Please design the rest that holds a hot iron behind the square end of an ironing board. The iron weighs 1.5 kg and stands on its heel, about 110 x 80 mm. Heat must escape downward, and the iron must not slide off the back.

Take x as zero at the board's end, positive under the board. Four clips under the panel, centred at x 45 and 105 and 104.7 mm either side of the centre line, each offer an opening 5.6 mm wide and 5.9 mm high, 14 mm long. The rest slides in them: out for use, in for storage. It must not pull out of them, and must stay where it is left. Under the panel there is free length up to x 245 when it is pushed in.

Three separate 3 mm rungs, 100 mm long, will be welded across the middle of the tray to carry the iron's heel. Nothing should stand above the ironing surface, 17.5 mm over the panel's underside. Steam is always about; 100,000 a year.

One length of 5 mm steel wire makes tails, tray and fence. It is open to the air, needs no tool beyond a wire bender, and is chromed after the rungs are welded on.

The tails run through the clips, and their ends turn inward behind the inner pair, so the rest can't pull out. Bent 3° outward when free, they rub in the clips and stay put. Outside the board the wire drops 17 mm into a tray 172 mm wide between centres. It returns as two rails 92 mm apart, which the 100 mm rungs span. The middle loop then rises 29 mm as a fence at the back and still ends below the ironing surface.

With 15 N at the tray's outer end, 154 mm from the front clip, the two tails see 15 × 154 / 2 / 12.3 mm³ = 94 MPa. If one carries it all, that is 188 MPa, still below the 235 MPa yield.

The model, in OpenSCAD:

```openscad
// Iron rest. As it sits in its clips.

$fn = 96;

REST_CLIP = [5.6, 5.9, 1, 14, 1.6, [[-10, 0], [10, 0]]];
REST_D = 5;
REST_R = 7;
REST_OUT = 120;
REST_LEAN = 13;
TAIL_Y = 105;
TRAY_Y = 86;
FENCE_Y = 46;
TRAY_DROP = 17;
FENCE_H = 29;
TRAY_IN = 25;
TAIL_HOOK = 18;
REST_CLIP_X = [45, 105];

// The corners of a wire or tube from those of its half at -y.
function both_sides(half) = concat(
    half,
    [for (i = [len(half) - 1 : -1 : 0]) [half[i].x, -half[i].y, half[i].z]]
);

TAIL_IN = REST_CLIP_X[1] + REST_CLIP[3] / 2 + REST_R
    - sqrt(pow(REST_R - REST_D / 2, 2) - pow(REST_R + REST_D / 2 - REST_CLIP[0], 2));

TRAY_OUT = REST_OUT - TRAY_DROP * tan(REST_LEAN);
REST_PATH = both_sides([
    [TAIL_IN, TAIL_HOOK - TAIL_Y, 0],
    [TAIL_IN, -TAIL_Y, 0],
    [-REST_OUT, -TAIL_Y, 0],
    [-REST_OUT, -TRAY_Y, 0],
    [-TRAY_OUT, -TRAY_Y, -TRAY_DROP],
    [TRAY_IN, -TRAY_Y, -TRAY_DROP],
    [TRAY_IN, -FENCE_Y, -TRAY_DROP],
    [-TRAY_OUT, -FENCE_Y, -TRAY_DROP],
    [-TRAY_OUT - FENCE_H * tan(REST_LEAN), -FENCE_Y, FENCE_H - TRAY_DROP]
]);

function unit(v) = v / norm(v);

// The arc of radius r that rounds corner p between a and b.
function bend(a, p, b, r) =
    let (
        u = unit(p - a),
        v = unit(b - p),
        turn = acos(u * v),
        inward = unit(v - u * (u * v)),
        start = p - u * r * tan(turn / 2),
        steps = ceil(turn / 360 * $fn)
    )
    [for (i = [0 : steps])
        let (t = turn * i / steps)
        start + r * (sin(t) * u + (1 - cos(t)) * inward)];

// The corners joined by straights, with a bend of radius r at each inner one.
function rounded(corners, r) = concat(
    [corners[0]],
    [for (i = [1 : len(corners) - 2])
        each bend(corners[i - 1], corners[i], corners[i + 1], r)],
    [corners[len(corners) - 1]]
);

// The ring before point i, slid along the wire to the mitre plane at that point.
function slide(ring, path, i) =
    let (
        along = unit(path[i] - path[i - 1]),
        n = i < len(path) - 1 ? along + unit(path[i + 1] - path[i]) : along
    )
    [for (p = ring) p + along * (((path[i] - p) * n) / (along * n))];

// A round wire of diameter d along a path that sets off towards -y.
module wire(path, d) {
    count = $fn;
    last = len(path) - 1;
    first_ring = [for (j = [0 : count - 1])
        path[0] + d / 2 * [cos(360 * j / count), 0, sin(360 * j / count)]];
    rings = [for (i = 0, ring = first_ring;
                  i <= last;
                  i = i + 1, ring = i <= last ? slide(ring, path, i) : ring) ring];

    polyhedron(
        points = [for (ring = rings) each ring],
        faces = concat(
            [[for (j = [0 : count - 1]) j]],
            [for (i = [0 : last - 1], j = [0 : count - 1])
                let (k = (j + 1) % count)
                [i * count + k, i * count + j, (i + 1) * count + j, (i + 1) * count + k]],
            [[for (j = [count - 1 : -1 : 0]) last * count + j]]
        ),
        convexity = 10
    );
}

wire(rounded(REST_PATH, REST_R), REST_D);
```
